Output of a robot joint, between its gear and the port of the next link. Datum: the port's face, heights positive toward the gear.

- Port: recess 91 mm H7, 3.5 mm deep, with a 70 mm opening. On an 80 mm circle stand ten M4 hexagon screws with 8 mm washers, every 30° except 0° and 180°, tightened to 3 Nm. A 6 mm dowel at 0° stands 3.2 mm above the recess floor.
- The joint's housing starts at +5 and covers the screws. A wrench enters only from the side.
- Gear: face at +4, 55 mm bore 3.6 mm deep, twelve M3 threads on a 62 mm circle; greased inside.
- Shaft nose, 20 mm, needs a 20 × 26 × 4 seal.
- A 15 mm tube is pressed into the centre.
- Loads: 107 Nm peak torque, 53 Nm tilting.
- Low mass matters. 1,800 a year.

The housing hides the port screws, so they must already be in place when the joint arrives. The 3.5 mm rim therefore has ten keyholes. Entries of 8.8 mm pass the heads, and a 12° twist moves each head 8.4 mm along into a 4.5 mm slot. A curved slot 6.1 mm wide ends on the dowel and leaves room behind it for a locking key.

The rim lies wholly within the recess. Behind it the flange narrows to 69 mm, which gives the wrench its way in.

If friction fails, the dowel takes 107 / 0.040 = 2,675 N on 6 × 3.2 mm, or 139 MPa. 7075-T6, which yields at about 500 MPa, leaves a wide margin for repeated knocks.

A 55 mm spigot with an O-ring groove centres the gear and seals the grease, with the shaft seal's seat inside it. A ring pocket 3.5 mm deep, from 24 to 54 mm, removes idle metal. The flange is turned; keyholes and pocket are milled.

The model, in CadQuery:

```python
"""Large output flange."""

import math
import cadquery as cq

PLAY = 0.03  # H7/g6 spigots, off the shaft
LEAD_IN = 0.4
CLEARANCE = {3: 3.4, 4: 4.5}
GROOVE_WIDTH = 1.3
GROOVE_DEPTH = 0.8
PORT_SCREWS = [a for a in range(30, 360, 30) if a != 180]
TWIST = 12
SLOT_PLAY = 0.1
PILOT = 3
GEAR_SCREW = 3

recess, spigot, neck = 3.5, 91, 69
port_circle, port_screw, keyhole = 80, 4, 8.8
gear_foot, gear_screws = 4, 12
ring_pilot, ring_circle = 55, 62
pocket = (24, 54)
nose_seal = (20, 26, 4)
tube_seat = 15
hub_foot = -recess - 2
pilot_top = gear_foot + PILOT
nose = pilot_top - nose_seal[2]
pin_slot = 6 + SLOT_PLAY


def ray(radius, angle):
    return radius * math.cos(math.radians(angle)), radius * math.sin(math.radians(angle))


def broken(profile):
    """Corners (diameter, z) of a turned profile; a third number breaks that corner by so much."""
    points = []
    for k, (d, z, *edge) in enumerate(profile):
        for to in (profile[k - 1], profile[(k + 1) % len(profile)]) if edge else ():
            share = edge[0] / math.hypot((to[0] - d) / 2, to[1] - z)
            points.append((d + (to[0] - d) * share, z + (to[1] - z) * share))
        if not edge:
            points.append((d, z))
    return points


def seal_groove(d, foot):
    """An O-ring groove in the middle of a spigot, going upward."""
    low = foot + (PILOT - GROOVE_WIDTH) / 2
    return [(d, low), (d - 2 * GROOVE_DEPTH, low), (d - 2 * GROOVE_DEPTH, low + GROOVE_WIDTH), (d, low + GROOVE_WIDTH)]


def pin_way():
    """The arc that the dowel runs on in the flange during the twist."""
    middle, half = port_circle / 2, pin_slot / 2
    x, y = ray(middle, -TWIST)
    dx, dy = ray(half, -TWIST - 90)
    return (
        cq.Workplane("XY")
        .moveTo(*ray(middle + half, -TWIST))
        .threePointArc(ray(middle + half, -TWIST / 2), (middle + half, 0))
        .threePointArc((middle, half), (middle - half, 0))
        .threePointArc(ray(middle - half, -TWIST / 2), ray(middle - half, -TWIST))
        .threePointArc((x + dx, y + dy), ray(middle + half, -TWIST))
        .close()
        .extrude(-recess)
    )


def screw_keyhole():
    """A keyhole whose seat is on the X axis."""
    radius, width = port_circle / 2, CLEARANCE[port_screw]
    travel = 2 * radius * math.sin(math.radians(TWIST / 2))
    slot = (
        cq.Workplane("XY")
        .center(radius * math.cos(math.radians(TWIST / 2)), 0)
        .slot2D(travel + width, width, 90)
        .extrude(-recess)
        .rotate((0, 0, 0), (0, 0, 1), -TWIST / 2)
    )
    entry = cq.Workplane("XY").moveTo(*ray(radius, -TWIST)).circle(keyhole / 2).extrude(-recess)
    return slot.union(entry)


hub, seat, pilot, rim = tube_seat + 6, nose_seal[1], ring_pilot - PLAY, spigot - PLAY
flange_profile = [
    (tube_seat, hub_foot), (hub, hub_foot, 1), (hub, -recess), (rim, -recess, LEAD_IN), (rim, 0), (neck, 0), (neck, gear_foot),
    (pilot, gear_foot), *seal_groove(pilot, gear_foot), (pilot, pilot_top, LEAD_IN), (seat, pilot_top, 0.3),
    (seat, nose - 0.5), (tube_seat, nose - 0.5),
]

flange = (
    cq.Workplane("XZ")
    .polyline([(d / 2, z) for d, z in broken(flange_profile)])
    .close()
    .revolve(360, (0, 0), (0, 1))
)

# Keyholes for a port's screws, and the slot whose end stops on its pin
flange = flange.cut(pin_way())
for angle in PORT_SCREWS:
    flange = flange.cut(screw_keyhole().rotate((0, 0, 0), (0, 0, 1), angle))

flange = flange.cut(cq.Workplane("XY").circle(pocket[1] / 2).circle(pocket[0] / 2).extrude(-recess))

gear_holes = (
    cq.Workplane("XY", origin=(0, 0, hub_foot))
    .polarArray(ring_circle / 2, 180 / gear_screws, 360, gear_screws)
    .circle(CLEARANCE[GEAR_SCREW] / 2)
    .extrude(pilot_top - hub_foot)
)
flange = flange.cut(gear_holes)

result = flange
```
